We need the wall between a servo motor's winding space and its encoder. It carries the shaft's fixed bearing: 97 N radial, 182 N axial toward the encoder.

Measure z from its seat on the housing, positive toward the encoder.
- Housing: bore 55, with eight M3 threads at radius 31.5, from 32.5° and 57.5°, every 90°. Potting resin begins at z −5.
- Bearing: 28 × 8, from z −1.5 to 6.5, on a 12 mm shaft.
- Retainer ring: 44 outside, z −4 to −1.5, tapped M2.5 at radius 18, at 30°, 150° and 270°.
- Encoder: its spring plate has two feet, 14 wide, which lie at z 9 beyond x ±19.5, held by two M2.5 screws at x ±23.2. Between them the plate stands at z 11.7, which leaves room for screw heads.
- Encoder cover: bore 54, 6.5 deep, its face at z 3.

Both joints must stand water jets; we stock 1 mm O-ring cord. The shield must come off while the bearing stays on the shaft. M5 heads, 8.5 across, pass at radius 35, 45°. 50,000 a year.

Two spigots, a bearing hub and several bosses on one thin wall suit a die casting, turned from both sides where it fits. A380 does for these loads.

The rim is 3 thick, as the cover's face sets. The spigots are 54.97 and 53.97, each with a groove 1.5 wide that squeezes the cord to 0.75.

The bearing goes in from the motor side against a shoulder at z 6.5, which takes the 182 N directly. Its seat is 7.8 deep, so the 8 mm bearing stands 0.2 proud and the retainer clamps the ring, not the hub. The hub is 34 across, which leaves 3 mm of wall, and six 2 mm ribs tie it to the spigot.

The retainer's screws enter from the encoder's side, through 2.9 holes with spot faces. Once they are out, the shield slides off and leaves the bearing on the shaft. Two square bosses give the encoder's screws their thread length.

The part in build123d (millimetres):

```python
"""Rear shield."""

from functools import cache
from math import cos, radians, sin, tan
from build123d import *

FRAME = 60
HALF = FRAME / 2
FLANGE_T = 7.5
HOUSING_L = 72
SHIELD_T = 3
SHIELD_Z = FLANGE_T + HOUSING_L
CHANNEL, CHANNEL_R, LOBE_R = 19.75, 5.5, 1.5  # corner channels clear the mounting screws
SIDE_GROOVE_Y, SIDE_GROOVE_W, SIDE_GROOVE_FLOOR, SIDE_GROOVE_DEPTH = 12.25, 5.5, 1.2, 2.2
SCREW_CIRCLE_R = 31.5
BODY_SCREW_ANGLE = 57.5
COVER_SCREW_ANGLE = 90 - BODY_SCREW_ANGLE
M3_CLEAR = 3.4
M25_CLEAR = 2.9
STOCK = 0.4  # on the castings' machined faces
DRAFT_OUT, DRAFT_IN, CAST_R, ROOT_R = 1.5, 3, 0.8, 0.5
LEAD_IN = 0.4
SPIGOT_PLAY = 0.03
CORD_GROOVE_W = 1.5
CORD_GROOVE_DEPTH = 0.75
REAR_BEARING = (12, 28, 8, 17.1)
REAR_BEARING_Z = 78
SPIGOT_L = 4
SPIGOT_WALL = 2.3
RIB_W = 2
STATOR_D = 55
SHIELD_BACK, COVER_SPIGOT_D = 9, 54
REAR_HUB_D, REAR_HOLE_D = 34, 22
REAR_HUB_FACE = REAR_BEARING_Z - SHIELD_Z
REAR_SHOULDER = REAR_HUB_FACE + REAR_BEARING[2]
RETAINER_D = 44
RETAINER_SCREW_R = 18
RETAINER_ANGLE = 30
RETAINER_NIP = 0.2  # the bearing stands proud of its seat by more than the 0.12 that its width may lack
SPOT_FACE_D, SPOT_FACE_DEPTH = 5, 1
SMALL_BOSS_D = 5.6
WING_SCREW_R = 23.2


def slope(angle):
    return tan(radians(angle))


def polar(r, angle):
    return r * cos(radians(angle)), r * sin(radians(angle))


def half_section(points):
    """A closed profile of (radius, z), to be revolved about z."""
    with BuildSketch(Plane.XZ) as sketch:
        Polygon(*points, align=None)
    return sketch.sketch


def bore_section(points, rounded=()):
    """The room between a profile and the axis. rounded: the numbers of the points that get a casting's radius."""
    with BuildSketch(Plane.XZ) as sketch:
        Polygon((0, points[0][1]), *points, (0, points[-1][1]), align=None)
        for k in rounded:
            fillet(sketch.vertices().sort_by_distance(points[k])[0], CAST_R)
    return sketch.sketch


def drafted(sketch, amount, angle):
    """A sketch extruded with draft: it narrows as it goes, or widens at a negative angle."""
    solids = []
    for region in sketch.faces():
        plane = Plane(region)
        with BuildPart() as part:
            extrude(region, amount=amount)
            draft([face for face in part.faces() if abs(face.normal_at().dot(plane.z_dir)) < 0.5], plane, angle if amount > 0 else -angle)
        solids.append(part.solid())
    return solids


def edges_at(part, z):
    return part.edges().filter_by(Plane.XY).filter_by_position(Axis.Z, z - 0.01, z + 0.01)


def inside_corners(part):
    """The sharp hollow edges, such as the roots of ribs."""
    solid, normals = part.solid(), {}
    for face in solid.faces():
        for edge in face.edges():
            normals.setdefault(edge, []).append(face.normal_at(edge @ 0.5))
    return [edge for edge, (a, *b) in normals.items() if b and a.get_angle(b[0]) > 20 and solid.is_inside(edge @ 0.5 + (a - b[0]).normalized() * 0.05)]


def spigot(d, root, tip, groove):
    """Profile of a spigot for a bore of d, from root to tip, with its O-ring groove and lead-in."""
    r, floor, way = (d - SPIGOT_PLAY) / 2, d / 2 - CORD_GROOVE_DEPTH, 1 if tip > root else -1
    near, far = groove - way * CORD_GROOVE_W / 2, groove + way * CORD_GROOVE_W / 2
    return [(r, root), (r, near), (floor, near), (floor, far), (r, far), (r, tip - way * LEAD_IN), (r - LEAD_IN, tip)]


def body_outline(z=0, grooved=False):
    with BuildSketch(Plane.XY.offset(z)) as sketch:
        Rectangle(FRAME, 2 * CHANNEL)
        Rectangle(2 * CHANNEL, FRAME)
        fillet([v for v in sketch.vertices() if max(abs(v.X), abs(v.Y)) < HALF - 1], CHANNEL_R)
        fillet([v for v in sketch.vertices() if abs(abs(v.X) + abs(v.Y) - HALF - CHANNEL) < 0.01], LOBE_R)
        if grooved:
            for side in (1, -1):
                for y in (SIDE_GROOVE_Y, -SIDE_GROOVE_Y):
                    top, floor = side * HALF, side * (HALF - SIDE_GROOVE_DEPTH)
                    corners = [(top, y + SIDE_GROOVE_W / 2), (floor, y + SIDE_GROOVE_FLOOR / 2), (floor, y - SIDE_GROOVE_FLOOR / 2), (top, y - SIDE_GROOVE_W / 2)]
                    Polygon(*corners[::side], align=None, mode=Mode.SUBTRACT)
            fillet([v for v in sketch.vertices() if abs(abs(v.X) - HALF + SIDE_GROOVE_DEPTH) < 0.01], 0.8)
    return sketch.sketch


def drilled(plane, places, d, depth, sink=0):
    """Holes that go down from a plane, with a chamfered mouth of diameter sink."""
    mouth = [(sink / 2, 0), (d / 2, (d - sink) / 2)] if sink else [(d / 2, 0)]
    tool = Solid.revolve(bore_section([*mouth, (d / 2, -depth)]).face(), 360, Axis.Z)
    return [tool.moved(plane.location * Pos(x, y)) for x, y in places]


BODY_SCREWS = [polar(SCREW_CIRCLE_R, BODY_SCREW_ANGLE + 90 * k) for k in range(4)]
COVER_SCREWS = [polar(SCREW_CIRCLE_R, COVER_SCREW_ANGLE + 90 * k) for k in range(4)]
RETAINER_SCREWS = [polar(RETAINER_SCREW_R, RETAINER_ANGLE + 120 * k) for k in range(3)]
WING_SCREWS = [(WING_SCREW_R, 0), (-WING_SCREW_R, 0)]
BEYOND = 45  # a radius outside every piece


def radial_ribs(z, span, count, start):
    with BuildSketch(Plane.XY.offset(z)) as sketch:
        with PolarLocations(sum(span) / 2, count, start):
            Rectangle(span[1] - span[0], RIB_W)
    return sketch.sketch


SHIELD_GROOVES = (-SPIGOT_L / 2, SHIELD_T + SPIGOT_L - 1)
SHIELD_INNER_SPIGOT = spigot(STATOR_D, 0, -SPIGOT_L, SHIELD_GROOVES[0])
SHIELD_OUTER_SPIGOT = spigot(COVER_SPIGOT_D, SHIELD_T, SHIELD_BACK, SHIELD_GROOVES[1])
HUB_FACE = REAR_HUB_FACE + RETAINER_NIP
SHIELD_BORE = [(REAR_BEARING[1] / 2 + LEAD_IN, HUB_FACE), (REAR_BEARING[1] / 2, HUB_FACE + LEAD_IN), (REAR_BEARING[1] / 2, REAR_SHOULDER),
               (REAR_HOLE_D / 2, REAR_SHOULDER), (REAR_HOLE_D / 2, SHIELD_BACK - LEAD_IN), (REAR_HOLE_D / 2 + LEAD_IN, SHIELD_BACK)]
SHIELD_POCKET_R = STATOR_D / 2 - SPIGOT_WALL - 0.2
SHIELD_RIB_TOP = 1.5


@cache
def cast_rear_shield():
    """The die casting, with its stock."""
    tip, hub, back, floor = -SPIGOT_L - STOCK, HUB_FACE - STOCK, SHIELD_BACK + STOCK, REAR_SHOULDER
    inner, outer, seat, lean = STATOR_D / 2 + STOCK, COVER_SPIGOT_D / 2 + STOCK, REAR_BEARING[1] / 2 - STOCK, slope(DRAFT_IN + 0.5)
    with BuildPart() as part:
        add(drafted(body_outline(-STOCK), SHIELD_T + 2 * STOCK, DRAFT_OUT))
        revolve(bore_section([(inner, tip), (inner + 0.2, -STOCK), (outer + 0.2, SHIELD_T + STOCK), (outer, back)]), Axis.Z)
        # pocket round the bearing hub, with its ribs and screw bosses
        revolve(half_section([(0, tip), (0, hub), (REAR_HUB_D / 2, hub), (REAR_HUB_D / 2 + (floor - hub) * lean, floor),
                              (SHIELD_POCKET_R - (floor - tip) * lean, floor), (SHIELD_POCKET_R, tip)]), Axis.Z, mode=Mode.SUBTRACT)
        fillet(edges_at(part, floor), 1)
        add(drafted(radial_ribs(SHIELD_RIB_TOP, (REAR_HUB_D / 2 - 0.5, SHIELD_POCKET_R + 0.3), 6, RETAINER_ANGLE), floor - SHIELD_RIB_TOP + 0.2, -DRAFT_IN))
        with Locations(*[(x, y, hub) for x, y in RETAINER_SCREWS]):
            Cone(SMALL_BOSS_D / 2, SMALL_BOSS_D / 2 + (floor - hub) * lean, floor - hub + 0.2, align=(Align.CENTER, Align.CENTER, Align.MIN))
        with BuildSketch(Plane.XY.offset(SHIELD_RIB_TOP), mode=Mode.PRIVATE) as plan:
            with Locations(*WING_SCREWS):
                RectangleRounded(SMALL_BOSS_D, SMALL_BOSS_D, 1.5)
        add(drafted(plan.sketch, floor - SHIELD_RIB_TOP + 0.2, -DRAFT_IN))
        revolve(bore_section([(seat, hub), (seat - (floor - hub) * lean, floor - STOCK), (REAR_HOLE_D / 2 - STOCK, floor - STOCK),
                              (REAR_HOLE_D / 2 - STOCK - 0.3, back)], rounded=(1,)), Axis.Z, mode=Mode.SUBTRACT)
        fillet(inside_corners(part), ROOT_R)
    return part.part


with BuildPart() as part:
    add(cast_rear_shield())
    step = RETAINER_D / 2 + 1
    revolve(half_section([*SHIELD_INNER_SPIGOT, (step, -SPIGOT_L), (step, HUB_FACE), (0, HUB_FACE), (0, -SPIGOT_L - 1), (BEYOND, -SPIGOT_L - 1), (BEYOND, 0)]),
            Axis.Z, mode=Mode.SUBTRACT)
    revolve(half_section([*SHIELD_OUTER_SPIGOT, (0, SHIELD_BACK), (0, SHIELD_BACK + 1), (BEYOND, SHIELD_BACK + 1), (BEYOND, SHIELD_T)]), Axis.Z, mode=Mode.SUBTRACT)
    revolve(bore_section(SHIELD_BORE), Axis.Z, mode=Mode.SUBTRACT)
    add(drilled(Plane.XY.offset(SHIELD_T), BODY_SCREWS + COVER_SCREWS, M3_CLEAR, SHIELD_T), mode=Mode.SUBTRACT)
    back, through = Plane.XY.offset(SHIELD_BACK), SHIELD_BACK - REAR_HUB_FACE
    add(drilled(back, WING_SCREWS, 2.5, through), mode=Mode.SUBTRACT)
    # the retainer's screws go in from the encoder's side, so that the shield can come off alone
    add(drilled(back, RETAINER_SCREWS, M25_CLEAR, through), mode=Mode.SUBTRACT)
    add(drilled(back, RETAINER_SCREWS, SPOT_FACE_D, SPOT_FACE_DEPTH), mode=Mode.SUBTRACT)

result = part.part
```
